A robot's body stands on its base on four legs. This is one of the two front legs, and it comes off with the body.
- Its lower end rests on a deck, round a 6.6 mm hole. An M6 guide stud grows from that end, with 14 mm held in the leg; a nut under the deck pulls it down.
- Its upper end meets a 4 mm plate, held by an M6 × 16 button-head screw through it.
- Deck and plate are 90.5 mm apart, face to face.
- Load: up to 190 N along the leg and 25 N across it.
- It must be held against turning while both ends are tightened.
- Indoors; 3,000 a year.

The 90.5 mm gap sets the length. I cut the leg from 14 mm hexagon bar, face both ends square on a lathe, then drill and tap them. The hexagon gives a spanner its grip with no milling.

Aluminium 6061 is ample. The section left round an M6 thread is about 140 mm², so 190 N makes 1.4 MPa. The 14 mm width is there for the joint: it leaves a ring of metal round the deck's 6.6 mm hole for the nut to clamp against.

The stud takes 14 mm of thread, and the screw takes 16 − 4 = 12 mm. Both ends are tapped 15 mm deep, 2.5 diameters, so either end can go up. Below the thread the drill runs 3 mm further to give the tap room. The aluminium stays bare.

The part in build123d (millimetres):

```python
"""Tie spacer."""

from build123d import *

TAP_DRILL = {3: 2.5, 4: 3.3, 6: 5}
THREAD_DEEP, THREAD_RUNOUT = 2.5, 3  # blind threads: diameters deep, and mm of drilled hole below
SILL_Z, FASCIA_Z = 309, 836  # the door opening
SEAM_Z = (SILL_Z + FASCIA_Z) / 2
SKIRT_Z = 40
DRIVE_Z = (SILL_Z + 1.5, FASCIA_Z - 1.5)
PLATE_T = 3
SHELF_T = 2
TIE_Z = 28
TIE_T = 4
FLOOR_T, BRIDGE_Z, BRIDGE_T, DECK_Z, DECK_T = 4, 100, 4, 185, 3
FLOOR_TOP, BRIDGE_TOP, DECK_TOP = SKIRT_Z + FLOOR_T, BRIDGE_Z + BRIDGE_T, DECK_Z + DECK_T
HEX = 14


def at(x, y, z, way=(0, 0, 1)):
    return Plane((x, y, z), z_dir=way)


CABIN_H = SEAM_Z - SHELF_T / 2 - DRIVE_Z[0]
SPACERS = {"low": BRIDGE_Z - FLOOR_TOP, "mid": DECK_Z - BRIDGE_TOP, "waist": DRIVE_Z[0] - PLATE_T - DECK_TOP, "post": CABIN_H,
           "tie": DRIVE_Z[0] - TIE_Z - TIE_T - DECK_TOP}


def tapped_end(part_end, thread):
    """The room of a blind tapped hole: the thread, the tap drill below it, and the drill's point."""
    core, deep = TAP_DRILL[thread] / 2, THREAD_DEEP * thread
    with BuildPart() as hole:
        with BuildSketch(Plane.XZ):
            Polygon((0, 0), (thread / 2, 0), (thread / 2, deep), (core, deep), (core, deep + THREAD_RUNOUT), (0, deep + THREAD_RUNOUT + core * 0.6), align=None)
        revolve()
    return part_end * hole.part


length = SPACERS["tie"]
across = HEX
thread = 6

with BuildPart() as bar:
    with BuildSketch():
        RegularPolygon(across / 2, 6, major_radius=False)
    extrude(amount=length)
    add([tapped_end(at(0, 0, 0), thread), tapped_end(at(0, 0, length, (0, 0, -1)), thread)], mode=Mode.SUBTRACT)

result = bar.part
```
